A flat cover closes the back of a deep plastic tray that holds a robot's display. Four pillars are wanted to carry the cover at its corners.

- The tray's floor and the cover's inner face are 59 mm apart and parallel.
- The floor is 3 mm ABS and shows no fixings on its other side.
- The cover has a 4.5 mm hole for an M4 screw over each pillar, and comes off for service.
- The display's edge passes 23 mm from the pillar's axis. Beside one pillar a fan's frame, 10 mm high, stands on the floor 12 mm from the axis.
- Loads on one pillar: 120 N straight down when somebody leans on the cover, and 30 N sideways at the top in handling.
- Four per robot, 600 a year.

Sideways load on a tall, glued pillar decides the shape. At the top 30 N acts 58.9 mm above the floor: 1,770 Nmm. On a plain 11 mm end that would pull the glue with 13.5 MPa; a 22 mm foot brings it to 1.7 MPa. So the foot is 22 mm wide, which clears the fan by 1 mm, and 2.5 mm thick, and tapers to the 11 mm shaft within the next 5.5 mm. Where the shaft begins, the nylon sees about 12 MPa. Leaning on the cover adds only 120/95 = 1.3 MPa.

I print it in PA12: the flare costs no extra step, and no tool is needed. The length of 58.9 mm leaves 0.1 mm for glue.

A 5 mm hole, 11 mm deep, takes a melted-in M4 insert, since the cover's screws are undone again and again. The pillar is round, so it can be glued in at any angle.

The model, in build123d:

```python
"""Cover boss. It stands along z: its top, under the cover, lies at z = 0, and its glued foot at z = -58.9."""

from build123d import *

WALL = 3
GLUE = 0.1
BACK_Y = 105
HOUSING_DEPTH = 65
FLOOR_Y, COVER_Y = BACK_Y + WALL, BACK_Y + HOUSING_DEPTH - WALL
CUT = Mode.SUBTRACT


def boss(d, points, start, end, axis="Z", mode=Mode.ADD):
    """Cylinders along an axis, at points given in the two other coordinates."""
    k = "XYZ".index(axis)
    with Locations(*[(*p[:k], (start + end) / 2, *p[k:]) for p in points]):
        Cylinder(d / 2, abs(end - start), rotation=((0, 90, 0), (90, 0, 0), (0, 0, 0))[k], mode=mode)


def holes(d, points, start, end, axis="Z"):
    boss(d, points, start, end, axis, CUT)


def turned(profile, mode=Mode.ADD):
    with BuildSketch(Plane.XZ) as sketch:
        Polygon(*profile, align=None)
    revolve(sketch.sketch, Axis.Z, mode=mode)


MIDDLE = [(0, 0)]

height = COVER_Y - FLOOR_Y - GLUE
with BuildPart() as post:
    turned([(0, -height), (11, -height), (11, 2.5 - height), (5.5, 8 - height), (5.5, 0), (0, 0)])
    holes(5, MIDDLE, -11, 0)

result = post.part
```
